Needed: the fixed gear that a ball machine's sweep motor walks along. It sits on the base plate, under a turning chassis.

- Datum: the sweep axis at the plate's top, with −x toward the motor.
- Steel pinion: 18 teeth, module 1.5, 20°, 8 wide, from 1 to 9 above the plate, its axis 58.5 from the sweep axis. It travels ±20° about −x.
- A 10 mm pin under the chassis comes down the sweep axis to 2 above the plate. It must be guided here, because it sets the gears' distance.
- Two 11 mm pegs under the chassis, at radius 43 and ±62° from −x, must meet this part just beyond the travel.
- The plate has M4 threads at (−15, 0) and (−28, ±11).
- The chassis floor is 11 above the plate.
- Each shot may twist the joint with 11 N m for about 5 ms.
- Dry running, dusty courts; 2,000 a year.

A centre distance of 58.5 with 18 teeth asks for a 60-tooth gear, pitch radius 45. Only a slice of it is used: 11 teeth at 6° reach ±30°, which leaves over a tooth and a half beyond each end of travel. The slice's ends are where the pegs stop it, at about 22°.

I mould it in acetal, which runs dry against steel. The worst twist puts 11 / 0.045 = 244 N on a tooth. The teeth are 8 wide and the pinion covers 7 of that. With a form factor of 0.42 that is 244 / (7 × 1.5 × 0.42) = 55 MPa, close enough to acetal's strength that I make them no narrower.

Behind the toothed rim the web is only 3 thick, so the moulding has no heavy section and the screw heads sit low. A 16 mm hub rises to full height round a 10.1 bore. Teeth and bore come from one mould, so the screws don't decide how the gears mesh.

CAD program (CadQuery, mm):

```python
"""Sweep sector."""

from math import acos, cos, degrees, pi, radians, sin, tan
import cadquery as cq

SIDES = (-1, 1)
M4_CLEAR = 4.5
SWEEP_SECTOR_SCREWS = [(-15, 0), (-28, -11), (-28, 11)]
CENTRE_PIN_D = 10
SECTOR_HUB_D = 16
MODULE, BACKLASH, GEAR_WIDE = 1.5, 0.24, 8
SWEEP_TEETH = 60
SECTOR_WEB = 3


def polar(r, angle):
    return r * cos(radians(angle)), r * sin(radians(angle))


def gear_teeth(teeth, angles):
    """The two flanks of involute teeth at these angles, anticlockwise, each from root to tip."""
    pitch = MODULE * teeth / 2
    base, root, tip = pitch * cos(radians(20)), pitch - 1.25 * MODULE, pitch + MODULE
    involute = lambda r: tan(acos(base / r)) - acos(base / r)
    half = lambda r: degrees((pi / 2 - BACKLASH / 2 / MODULE) / teeth + involute(pitch) - involute(r))
    radii = [root + (tip - root) * share for share in (0, 0.2, 0.55, 1)]
    return [[[polar(r, angle + s * half(r)) for r in radii] for s in SIDES] for angle in angles]


def sector(teeth, angles, corners, holes):
    """A toothed rim on a thinner web."""
    flanks = gear_teeth(teeth, angles)
    outline = cq.Workplane("XY").moveTo(*flanks[0][0][0])
    for i, (rise, fall) in enumerate(flanks):
        if i:
            outline = outline.lineTo(*rise[0])
        outline = (
            outline.spline(rise[1:], includeCurrent=True)
            .lineTo(*fall[-1])
            .spline(fall[-2::-1], includeCurrent=True)
        )
    for corner in corners:
        outline = outline.lineTo(*corner)

    recess = (
        cq.Workplane("XY", origin=(0, 0, SECTOR_WEB))
        .circle((MODULE * (teeth - 2.5) - 7) / 2)
        .extrude(GEAR_WIDE, taper=-2)
    )
    screws = cq.Workplane("XY").pushPoints(holes).circle(M4_CLEAR / 2).extrude(GEAR_WIDE)
    return outline.close().extrude(GEAR_WIDE).cut(recess).cut(screws)


hub = (
    cq.Workplane("XY", origin=(0, 0, SECTOR_WEB))
    .circle(SECTOR_HUB_D / 2)
    .extrude(GEAR_WIDE - SECTOR_WEB, taper=1)
)
pin = cq.Workplane("XY").circle((CENTRE_PIN_D + 0.1) / 2).extrude(GEAR_WIDE)

result = (
    sector(
        SWEEP_TEETH,
        [180 + k * 360 / SWEEP_TEETH for k in range(-5, 6)],
        [(2, -10), (9, -5), (9, 5), (2, 10)],
        SWEEP_SECTOR_SCREWS,
    )
    .union(hub)
    .cut(pin)
)
```
